Under an automatic screwdriver hangs a suction nozzle, through which the bit passes. Design what carries it: 200 a year.

Datum is the bit's axis and the underside of the driver's mount; x points to the rear. The mount has holes for two M4 screws from above at x 33, 5 mm either side, and two 4.02 mm dowel holes at x 24 and 47.

The nozzle's shoulder, 18 mm across, sits at 78 mm below the datum. From there a 12 mm threaded stem goes down 17 mm, and a nut with 11 mm of usable thread clamps it. The nozzle's mouth is 115 mm below the datum, and 109 mm when it is pushed in. A 2 mm pin, 8.3 mm behind the axis, keeps the nozzle from turning.

At rest the nozzle must be within 0.1 mm of the axis. It is pushed up with 13 N in each cycle, and 39 N if it lands on something. Keep 14 mm round the axis free near the mount, for the bit holder. The screw feeder's housing stands at x 67.

The arm has to go round the bit holder and come back under it, so it is a C seen from the side: a foot under the mount, an upright, and an eye. Milled from one piece of 6061, it has no joint that could slip after a knock.

The foot starts at x 20, clear of the bit holder, and is 8 mm thick for threads and dowels. The upright lies from x 46 to 52, which leaves 15 mm to the feeder. The eye is 6 mm thick, with a 12.05 mm hole for the stem. Two dowels, 23 mm apart, place the arm. Their holes and the eye are reamed in one jig, because the 0.1 mm depends on them.

The arm is 18 mm wide. Landing hard, 39 N at 49 mm gives 1.9 N m in the upright, or 18 MPa. Stiffness is the closer limit: the 13 N of each cycle move the eye by about 0.07 mm along x, on top of the error at rest. They also tilt it by about 0.0026 rad, so the nozzle's mouth, then 28 mm below the eye, moves about 0.15 mm. The bit's 2 mm point still runs free there, in a 3 mm throat.

The part in FreeCAD (millimetres):

```python
"""Nozzle arm. Two dowels and two screws hold its foot under the mount."""

import FreeCAD as App
import Part
from FreeCAD import Vector

PRESS = 0.02
DOWEL, DOWEL_L = 4, 14  # diameter and length of the dowels that place the arm


def grid(first, second):
    return [(a, b) for a in first for b in second]


def both(size, middle=0):
    return (middle - size, middle + size)


ARM_X, ARM_HALF, ARM_Z, ARM_EYE = (46, 52), 9, (-84, -78), 22
ARM_FOOT, ARM_SCREWS, ARM_DOWELS = (20, 8), grid([33], both(5)), grid((24, 47), [0])  # under the mount
CHAMBER_THREAD = 12
CHAMBER_KEY = (2, 8)
CHAMBER_KEY_X = 8.3


def top(z, points):
    return [Vector(x, y, z) for x, y in points]


def drilled(part, places, d, depth):
    for place in places:
        part = part.cut(Part.makeCylinder(d / 2, depth, place - Vector(0, 0, depth)))
    return part


def reamed(part, places, d, depth):
    """A blind seat, with room under the reamer's end."""
    part = drilled(part, places, d, depth)
    return drilled(part, places, round(d - 0.2, 1), depth + 1)


def outline(points, half, radii):
    """A closed outline, half to each side of XZ; radii rounds the corners that it lists by number."""
    wire = Part.makePolygon([Vector(x, -half, z) for x, z in points + points[:1]])
    part = Part.Face(wire).extrude(Vector(0, 2 * half, 0))
    for k, r in radii.items():
        x, z = points[k]
        corner = [e for e in part.Edges if e.CenterOfMass.distanceToPoint(Vector(x, 0, z)) < 0.01]
        part = part.makeFillet(r, corner)
    return part


(toe, t), (inner, outer), (low, high) = ARM_FOOT, ARM_X, ARM_Z
points = [(-ARM_EYE / 2, low), (outer, low), (outer, 0), (toe, 0), (toe, -t), (inner, -t), (inner, high), (-ARM_EYE / 2, high)]
arm = outline(points, ARM_HALF, {1: 9, 5: 4.5, 6: 4.5})
arm = drilled(arm, top(high, [(0, 0)]), CHAMBER_THREAD + 0.05, high - low)
arm = drilled(arm, top(high, [(CHAMBER_KEY_X, 0)]), CHAMBER_KEY[0] - PRESS, high - low)
arm = drilled(arm, top(0, ARM_SCREWS), 4, t)
arm = drilled(arm, top(0, ARM_DOWELS[:1]), DOWEL - PRESS, t)
arm = reamed(arm, top(0, ARM_DOWELS[1:]), DOWEL - PRESS, DOWEL_L / 2)

result = arm
Part.show(result)
```
